- Needed: ten a year, for a prosthetic hand worn indoors.
- The part closes the hand's frame at the wrist and carries the whole hand on the forearm socket. Datum: the centre of the wrist face.
- Socket: a flat face with four M3 screws coming forward, on a 47 mm circle at 45 degrees to the vertical. Nothing may stand proud of the wrist face.
- Struts: one above and one below, butting on the other face. Each offers three M2.5 threads 6 mm apart, on a line 23.2 mm from the centre.
- Load: 20 N up or down at the fingertips, 165 mm ahead.
- It must stay inside a 65 mm circle. Every gram is carried on the arm.

A fingertip load of 20 N at 165 mm is 3.3 N m, which the two struts pass on as a push and a pull of 3300 / 46.4 = 71 N. That is light work for a thin ring of 6061-T6, turned and parted from bar, then drilled from the wrist side.

It is 4 mm thick, enough for four M3 threads to hold in. The strut screws have heads up to 2.5 mm high, sunk 2.7 mm, with 1.3 mm left beneath. A depth of 2.5 mm would leave nothing for tolerance: a counterbore cut 0.1 mm shallow could leave a head 0.1 mm proud, which would hold the socket off the wrist face. If the ring had to bridge freely between two socket screws 33 mm apart, it would bend with 586 N mm; counting only the 4.7 mm of width beside a counterbore, that is 47 MPa.

The 55 mm outside leaves 1.1 mm beyond the outermost counterbores. The 36 mm bore takes out about 11 g and keeps 2.8 mm inside the middle ones.

The part in build123d (millimetres):

```python
"""Rear ring. The origin is the centre of the face that the struts butt on; the wrist face is at z = REAR_T, and y points up."""

from math import cos, radians, sin
from build123d import *

M2, M25, M26, M3 = 2, 2.5, 2.6, 3
CLEAR = {M2: 2.2, M25: 2.7, M26: 2.8}  # ISO 273, fine
CAP_SINK = 2.7  # the heads are up to 2.5 high
CAP_BORE = 4.8
EDGE = 0.3
MOTOR_PCD = 47
RING_D = 55
REAR_T = 4
REAR_BORE = 36
STRUT_SCREW_Z, STRUT_SCREW_PITCH = 23.2, 6
STRUT_HOLES = [(k * STRUT_SCREW_PITCH, side * STRUT_SCREW_Z) for side in (1, -1) for k in (-1, 0, 1)]
CORNERS = [(MOTOR_PCD / 2 * cos(radians(a)), MOTOR_PCD / 2 * sin(radians(a))) for a in range(45, 360, 90)]
UP = (Align.CENTER, Align.CENTER, Align.MIN)

with BuildPart() as ring:
    Cylinder(RING_D / 2, REAR_T, align=UP)
    Hole(REAR_BORE / 2)
    chamfer(ring.edges().filter_by(GeomType.CIRCLE), EDGE)
    with Locations(*CORNERS):
        Hole(M3 / 2)  # for the forearm socket
    with Locations(*[(x, y, REAR_T) for x, y in STRUT_HOLES]):
        CounterBoreHole(CLEAR[M25] / 2, CAP_BORE / 2, CAP_SINK)

result = ring.part
```
